- Stiffens a pierced work shelf on which heavy parts are washed. Two ribs run from front to back, 150 mm either side of the shelf's middle.
- The shelf is 1.2 mm sheet. Its underside is flat for 495 mm between the bends of its front and back flanges, which rest 499 mm apart on two ledges.
- Drain holes of 6 mm lie in rows 50 mm apart; one row runs along each rib's centre line. They must keep draining.
- A hand slot, 130 x 30 mm, starts 35 mm outward from the centre line, near the front. A hand needs at least 110 mm of it.
- The liquid's surface lies 5 mm below the shelf's underside.
- Worst load: 500 N on the middle of one rib.
- Alkaline degreaser drips on it all day.
- 6,000 a year.

With 500 N at mid-span, the rib sees 500 x 499 / 4 = 62,400 N mm. A hat section 50 mm wide and 20 mm deep in 1.2 mm DC01 has about 820 mm³, so the stress is 76 MPa, well below yield. At that depth its lower 15 mm stand in the liquid, as do the shelf's flanges, which reach deeper and have the same coat. The hollow fills to the liquid's level, 5 mm below the shelf, so the holes above it still drain.

The open side faces the shelf. Drain holes on the centre line empty into the hollow, and the liquid leaves through the open ends. The 15 mm brims, 25 to 40 mm from the centre line, lie between two rows of holes and leave room for spot welds. One brim covers 5 mm of the hand slot's rounded end, which leaves 125 mm for the hand.

The rib is 494 mm long, just short of the flange bends, so it lies flat.

It is laser-cut and bent, brims first, and powder coated together with the shelf. Powder hardly gets past the ends of the hollow, whose inside stands in the liquid too and would rust. So the shelf, with its ribs welded on, must first have a cathodic dip primer, which flows in and out through the open ends and the drain holes.

The part in build123d (millimetres):

```python
"""Shelf rib, drawn upside down: the brims' faces on z = 0 go against the shelf's underside, and x runs from front to back."""

from build123d import *

SHEET = 1.2
RACK_W = 500
RACK_RIB_H = 20
HAT_W = 50
HAT_BRIM = 15


def folded(t, length, *points):
    """A strip along x, bent about a middle line through points (y, z)."""
    with BuildPart() as strip:
        with BuildSketch(Plane.YZ):
            with BuildLine():
                FilletPolyline(*points, radius=1.5 * t)
            trace(line_width=t)
        extrude(amount=length / 2, both=True)
    return strip.part


t = SHEET
length = RACK_W - 5 * SHEET
width = HAT_W
height = RACK_RIB_H

brim, y, low, high = width / 2 + HAT_BRIM, (width - t) / 2, t / 2, height - t / 2

result = folded(t, length, (-brim, low), (-y, low), (-y, high), (y, high), (y, low), (brim, low))
```
